An aircraft's front landing legs are one hollow bow that runs from skid to skid under the cabin. This part is its lower face, and it goes on last. Datum: y from the centre line, z from the ground, x aft from the hub.

- Lower face: level at z 633.5, then through corners (y 219, R244) and (y 1022, z 308, R604) to a cradle on the skid at (1114, 55); both sides alike.
- Plan: centre at x −766; beyond |y| 165 the legs sweep forward 0.36 mm per mm.
- Four webs: outer ones 1.5 mm thick, 71 mm either side of the centre, inner ones 1.2 mm at 23.7 mm. The upper face is 148 × 1.5 mm; the bow is 56 mm deep at the root.
- Four M8 bolts pass through at x −766 ± 42, y ±143.
- Load: 3 kN upward at each skid.
- 20 a year; its neighbours are 6061. Once welded, with its cradles and float saddles on, the bow is solution treated and aged as one, to T6.

The face curves one way only, so it is cut flat by laser and rolled. At 1.5 mm it matches the upper face. A 3 kN push at 0.99 m over the 12,700 mm³ that the bolt holes leave of the box makes about 234 MPa, just under the 240 MPa that aged 6061-T6 bears. Welding softens the metal beside each seam to about half of that, so the bow bears this load only after it has been solution treated and aged as a whole.

It is 148 mm wide. That leaves about 2 mm outside each outer web, a ledge for the weld. The inner webs can't be reached once the box is closed, so 24 holes of 6 mm let them be plug welded from outside. They sit at the two bends of each leg. A landing pulls this face tight, and where it curves the pull tries to lift it off the webs.

At each foot the edges flare outward on an 8 mm radius into the cradle, so the weld doesn't end at a sharp corner. Four 9 mm holes pass the M8 bolts.

The model, in CadQuery:

```python
"""Front bow bottom."""

import math
import cadquery as cq

EPOXY = 0.15
BELLY_Z = 690
FLOOR_T = 0.5
BOLT_Y = 143
SKID_Y = 1135
SKID_D = 60
SHOE_T = 1.5
BOW_W = 148
BOW_T = 1.5
BOW_MIDDLE = 165
BOW_BOLT_X = 42
WEB_X, PLUG_D, PLUG_Y = BOW_W / 2 - 2 * BOW_T, 6, (185, 217, 249, 800, 860, 920)
INNER_WEB_X = WEB_X / 3
BOWS = {"front": (-766, -0.36), "rear": (479, 0.53)}  # x of the middle, and sweep of the legs
BOW_TOP, BOW_DEEP, FOOT_DEEP, FOOT_SLOPE = BELLY_Z - FLOOR_T, 56, 24, 70
BOW_SHOULDER, BOW_KNEE_Z, BOW_RADII, FOOT_BLEND = 230, (340, 312), (300, 640), 8
CLEAR = {3: 3.4, 4: 4.5, 5: 5.5, 6: 6.6, 8: 9}


def cos(angle):
    return math.cos(math.radians(angle))


def sin(angle):
    return math.sin(math.radians(angle))


def bent(plane, corners):
    """A closed outline of lines and arcs through corners (x, y, radius), starting at a sharp one."""
    points = [cq.Vector(x, y) for x, y, _ in corners]
    outline = cq.Workplane(plane).moveTo(points[0].x, points[0].y)
    for k in range(1, len(points)):
        p, radius = points[k], corners[k][2]
        if not radius:
            outline = outline.lineTo(p.x, p.y)
            continue
        a, b = (points[k - 1] - p).normalized(), (points[(k + 1) % len(points)] - p).normalized()
        half = a.getAngle(b) / 2
        leg = radius * math.cos(half) / math.sin(half)
        start, end = p + a * leg, p + b * leg
        middle = p + (a + b).normalized() * (radius / math.sin(half) - radius)
        outline = outline.lineTo(start.x, start.y).threePointArc((middle.x, middle.y), (end.x, end.y))
    return outline.close()


FAR = 3000
SKID_Z, WELD_GAP = SKID_D / 2 + EPOXY + SHOE_T, 0.2


def bow_line(side, inset):
    """Corners (y, z, radius) of a line so far inside the bow's upper (1) or lower (-1) face, from skid to skid."""
    k, off = (1 - side) // 2, side * (FOOT_DEEP / 2 - inset)
    foot = lambda run: (SKID_Y + off * sin(FOOT_SLOPE) - run * cos(FOOT_SLOPE), SKID_Z + off * cos(FOOT_SLOPE) + run * sin(FOOT_SLOPE))
    knee = foot((BOW_KNEE_Z[k] - SKID_Z) / sin(FOOT_SLOPE) - 0.42 * side * inset)
    shoulder = (BOW_SHOULDER - 0.2 * BOW_DEEP * k - 0.21 * side * inset, BOW_TOP - k * BOW_DEEP - side * inset)
    half = [
        (*shoulder, BOW_RADII[0] - k * BOW_DEEP - side * inset),
        (*knee, BOW_RADII[1] - k * 1.5 * FOOT_DEEP - side * inset),
        (*foot(math.sqrt((SKID_Z + WELD_GAP) ** 2 - off**2)), 0),
    ]
    return [(-y, z, r) for y, z, r in half[::-1]] + half


def bow_x(which, y):
    middle, sweep = BOWS[which]
    return middle + sweep * max(0, abs(y) - BOW_MIDDLE)


which = "front"
side = -1
line = bow_line(side, BOW_T / 2)


def edge(way):
    """At each foot it blends into the cradle."""
    end, x = line[-1][0] - 1, lambda y: bow_x(which, y) + way * BOW_W / 2
    foot = [
        (x(end), end, FOOT_BLEND),
        (x(end) + way * 1.5 * FOOT_BLEND, end + 0.5, 0),
        (x(end) + way * 1.5 * FOOT_BLEND, SKID_Y + 50, 0),
    ]
    middle = [(x(y), y, 0) for y in (-BOW_MIDDLE, BOW_MIDDLE)]
    return [*((a, -y, r) for a, y, r in foot[::-1]), *middle, *foot]


# the lower skin goes on last, and is plug welded to the inner webs where it curves
plugs = [(bow_x(which, y) + x, way * y) for y in PLUG_Y for x in (-INNER_WEB_X, INNER_WEB_X) for way in (-1, 1)]
plan = (
    bent("XY", [*edge(-1), *edge(1)[::-1]])
    .pushPoints(plugs)
    .circle(PLUG_D / 2)
    .extrude(FAR)
)

# the upward faces of this block are the middle of the sheet
middle = (
    bent("YZ", line)
    .extrude(FAR, both=True)
    .intersect(plan)
    .faces()
    .filter(lambda f: f.normalAt().z > 0.1)
)

# thickened both ways, so the sheet has square edges
sheet = (
    cq.Workplane()
    .newObject([face.thicken(way * BOW_T / 2) for face in middle.vals() for way in (1, -1)])
    .combine()
)

bolts = (
    cq.Workplane("XY", origin=(BOWS[which][0], 0, 0))
    .rarray(2 * BOW_BOLT_X, 2 * BOLT_Y, 2, 2)
    .circle(CLEAR[8] / 2)
    .extrude(FAR)
)

result = sheet.cut(bolts)
```
